- Connects a cryopump's rough vacuum line to the side neck of its vessel, leak-tight.
- All distances are from the neck's axis, along the port.
- Neck: 108 mm outside, 104 mm bore, with a 27.1 mm round hole square to its axis.
- Line: tube 19.05 mm outside with a 1.6 mm wall, running straight out. Its end stands at 56 mm.
- During assembly a round copper station, 96 mm across, slides along the neck past the port. Nothing may touch it.
- Load: 1 bar from outside in service and up to 0.25 bar inside during regeneration. The line carries a 0.5 kg valve, 177 mm out.
- 1,200 pumps a year, with one such port on each.

How far the collar reaches into the neck is set from two sides. Its foot is 27 mm across, and at that width the neck's bore has curved in from 52 to 50.2 mm from the axis. The collar therefore starts at 50 mm, so it passes right through the wall all round. The station's edge runs at 48 mm, which leaves 2 mm.

From the foot the outside narrows to 22 mm. There a 19.1 mm socket, 9 mm deep, takes the tube and holds it straight for welding. Its wall is 1.45 mm and thins to 0.7 mm at the lip, where it is welded to the tube.

The tube stops on a shoulder at 56 mm. The passage behind it is 16 mm, practically the tube's own bore of 15.85 mm, so the line isn't throttled.

It is a round part 15 mm long, turned and bored from 304L bar and parted off.

The part in CadQuery (millimetres):

```python
"""Roughing collar."""

import cadquery as cq

NECK_BORE = 104

# flared port on the neck
# steps up z: (diameter, length) or (diameter, length, end diameter)
start = NECK_BORE / 2 - 2
outside = [(27, 4), (27, 1.5, 24), (24, 2.5, 22), (22, 6), (22, 1, 20.5)]
inside = [(16, 6), (19.1, 9)]


def outline(start, steps):
    """Corners (diameter, z) of a row of steps."""
    points = []
    for d, length, *taper in steps:
        points += [p for p in ((d, start), (taper[0] if taper else d, start + length)) if p not in points[-1:]]
        start += length
    return points


profile = outline(start, outside) + outline(start, inside)[::-1]

result = (
    cq.Workplane("XZ")
    .polyline([(d / 2, z) for d, z in profile])
    .close()
    .revolve(360, (0, 0), (0, 1))
)
```
